An underwater arm's boom has two 6 mm aluminium side plates, 36 mm deep and 41 mm apart, with pivots 710 mm apart. It needs something between them that stops it twisting when the arm slews against an obstacle. The twist is about 280 N m.

From the shoulder pivot, along the line of pivots: M8 screws come through both plates at 53, 190, 330, 480 and 657 mm, and 10 mm dowels at 33, 143, 567 and 677 mm. The neighbouring links turn between the plates, about both pivots, with rounded ends of 18 mm radius. The one at the far pivot also hangs down past it. Its back has a hollow of 14 mm radius, centred 33 mm from the pivot, for what lies between the plates when the boom is fully raised, at 57.5°.

The pivots' bushes insulate the boom electrically, so it also needs a seat for its own zinc button. The button is 24 mm across, held by an M4 screw, on the upper edge at 260 mm. Seawater; twelve a year.

Two open plates have a torsion constant of only about 4,600 mm⁴, and 280 N m would stress them beyond yield. A solid bar of 25 x 41 mm has about 131,000 mm⁴. Taking all the twist alone, it would turn about 3° and see 47 MPa in shear between its holes. Pinned to the plates it does no better: all screws and dowels lie on one line, so the plates' edges can slide along the core, and the plates add only their own 4,600 mm⁴. They also reach past the outer dowels like levers, so between each pair of dowels the core takes 143/110, or 1.3 times, the twist. That makes 61 MPa, still well under the 160 or so at which 6061-T6 yields in shear. From pivot to pivot the boom then turns nearly 5°: almost 4° by the core's twist, and about 1° as the plates bend over the dowels.

I mill it from flat 6061-T6 bar, which matches the plates and makes no galvanic pair with them. Its round ends stop 20.5 mm from each pivot, 2.5 mm clear of the links' round ends and, with the boom fully raised, 1.5 mm clear of the far link's hollow, so that as little of the boom as possible is left open.

The screws enter M8 threads from both faces. The dowels are pressed into 9.98 mm holes, two near each end, where the twist enters and leaves. Those holes are reamed with both plates screwed on, so that all three pieces share the same spacing. The zinc's M4 thread stays bare for contact.

The part in build123d (millimetres):

```python
"""Boom core."""

import math
from build123d import *

X, Y, Z = Vector(1, 0, 0), Vector(0, 1, 0), Vector(0, 0, 1)
SIDES = (-1, 1)  # the two faces that meet the plates
PITCH = {3: 0.5, 4: 0.7, 5: 0.8, 6: 1, 8: 1.25, 10: 1.5, 12: 1.75, 20: 1.5}  # ISO metric; M20 is fine
PLATE = 20
FLOOR_Z, SHELF_Z, DECK_Z, BOW_Z = 28, 250, 489, 590  # undersides
FLOOR_TOP, SHELF_TOP, DECK_TOP, BOW_TOP = (z + PLATE for z in (FLOOR_Z, SHELF_Z, DECK_Z, BOW_Z))
EYE_R = 16
LINK_W = 40
GAP = 41
CHEEK_T = 6
ROD_T = 8
ROD_GAP = 63
GRIPS = {"Fork pin": LINK_W, "Plate pin": GAP + 2 * CHEEK_T, "Link pin": ROD_GAP + 2 * ROD_T + 0.5, "Slew pin": 130}
POST_ANODE, CORE_ANODE, HEAD_ANODE, KNUCKLE_ANODE, BARREL_ANODE = 40, 260, (22, -40), (60, 0), 14
BOOM_L = 710
BOOM_SCREWS = (53, 190, 330, 480, 657)
CORE_H, CORE_PIN, CORE_PINS = 25, 10, (33, 143)  # a solid core, pinned between a boom's plates so far from each pivot, takes the slew's twist


def belt(*wheels):
    """The face inside a belt laid anticlockwise round wheels (x, y, r); a negative r is a hollow, 0 a corner."""
    wheels = [a for a, b in zip(wheels, wheels[1:] + wheels[:1]) if math.dist(a, b) > 1e-6]
    runs, edges = [], []
    for (ax, ay, ar), (bx, by, br) in zip(wheels, wheels[1:] + wheels[:1]):
        heading = math.atan2(by - ay, bx - ax) + math.asin(max(-1, min(1, (ar - br) / math.hypot(bx - ax, by - ay))))
        out = Vector(math.sin(heading), -math.cos(heading))
        runs.append((Vector(ax, ay) + out * ar, Vector(bx, by) + out * br, Vector(math.cos(heading), math.sin(heading))))
    for (start, end, heading), (following, _, _) in zip(runs, runs[1:] + runs[:1]):
        if (end - start).length > 1e-4:
            edges.append(Edge.make_line(start, end))
        if (following - end).length > 1e-4:
            edges.append(Edge.make_tangent_arc(end, heading, following))
    return Face(Wire(edges))


def holes(points, along, *steps):
    """Cuts holes from the points; each step is (diameter, depth)."""
    with Locations(*[Plane(p, z_dir=along) for p in points]):
        for d, depth in steps:
            Cylinder(d / 2, depth, align=(Align.CENTER, Align.CENTER, Align.MIN), mode=Mode.SUBTRACT)


def tapped(points, along, m, depth, pitch=None):
    """Cuts blind tapped holes, drilled three pitches deeper than their thread."""
    pitch = pitch or PITCH[m]
    holes(points, along, (m, depth), (round(m - pitch + 0.01, 1), depth + 3 * pitch))


BUTTONS = {"post": ((POST_ANODE, FLOOR_TOP + GRIPS["Slew pin"], 0), Y), "core": ((CORE_ANODE, CORE_H / 2, 0), Y), "head": ((*HEAD_ANODE, -LINK_W / 2), -Z),
           "knuckle": ((*KNUCKLE_ANODE, -LINK_W / 2), -Z), "barrel": ((-EYE_R, 0, BARREL_ANODE), -X)}


def button_hole(kind):
    """Its thread is left bare, so that the screw bonds the zinc to the link."""
    point, out = BUTTONS[kind]
    tapped([point], -out, 4, 7.5)


def core_pins(length):
    return sorted([*CORE_PINS, *(length - x for x in CORE_PINS)])


length = BOOM_L
screws = BOOM_SCREWS

pins = core_pins(length)
with BuildPart() as p:
    extrude(belt((pins[0], 0, CORE_H / 2), (pins[-1], 0, CORE_H / 2)), GAP / 2, both=True)
    holes([(x, 0, GAP / 2) for x in pins], -Z, (CORE_PIN - 0.02, GAP))
    for side in SIDES:
        tapped([(x, 0, side * GAP / 2) for x in screws], Z * -side, 8, 13)
    button_hole("core")

result = p.part
```
